Please design the outer wall of the platform's side girder. Heights are from the floor, lengths from the platform's middle.

- The bottom plate's edge meets the wall's inner face at 125 to 137 mm. A closing bar lies on top at 344 mm.
- Ribs meet the inner face at 0 and ±930 mm. End walls meet it too, with their outer faces at ±1,880 mm.
- A beam on the closing bar brings 73.5 kN down at ±810 mm.
- Outside hangs a loose trip rail. Its 3 mm flange edge lies at 112 to 115 mm, rises by 52 mm and may swing in. The wall must stop it at every height.
- Two switches sit on the outer face at −1,745 and +1,430 mm, their backs 96 to 162 mm high. Each has one M10 screw at 110 mm and a 12 mm cable gland at 152 mm.
- Cushion trays, 78 mm high, slide out underneath.

Indoor use; 12 a year.

The wall has to carry a beam load, stop a moving rail and hold two switches, all on one flat face. One laser-cut S355 plate does that without a fold.

It runs from 95 to 344 mm high. The lower edge clears the trays by 17 mm, yet still backs the whole switch and stands below the rail's flange. From there the face runs flat past the raised flange at 167 mm, so the rail can't hook under it.

At 12 mm thick, and taken as a plain beam between ribs, it sees 73.5 × 0.81 × 0.12 / 0.93 = 7.7 kN m. Its section modulus is 12 × 249² / 6 = 124,000 mm³, which gives 62 MPa. The same thickness holds the M10 threads, so no nuts are needed behind the wall.

The 13 mm gland holes come out above the bottom plate, and the cables go straight into the girder. The length of 3,760 mm covers the end walls' edges. The wall is painted after welding.

CAD program (CadQuery, mm):

```python
"""Side wall. It reaches down behind the trip rail, and ends that rail's swing at any height.

Drawn lying on its inner face: x runs along the wall from the platform's middle, y is the height above the floor, z points outward.
"""

import cadquery as cq

PLATE = 12
SKIN = 8
LOW_Y = 1880
STEP_Z = 352
TRIP_Y = (-1745, 1430)
WALL_Z = 95  # the walls reach down behind the trip rail
SHELF_Z = STEP_Z - SKIN
TRIP_SCREW_Z = 110
TRIP_CABLE_Z = 152
TRIP_GLAND = 12

result = (
    cq.Workplane("XY")
    .center(0, (WALL_Z + SHELF_Z) / 2)
    .rect(2 * LOW_Y, SHELF_Z - WALL_Z)
    .center(0, -(WALL_Z + SHELF_Z) / 2)
    .pushPoints([(y, TRIP_SCREW_Z) for y in TRIP_Y])
    .circle(10 / 2)
    .pushPoints([(y, TRIP_CABLE_Z) for y in TRIP_Y])
    .circle((TRIP_GLAND + 1) / 2)
    .extrude(PLATE)
)
```
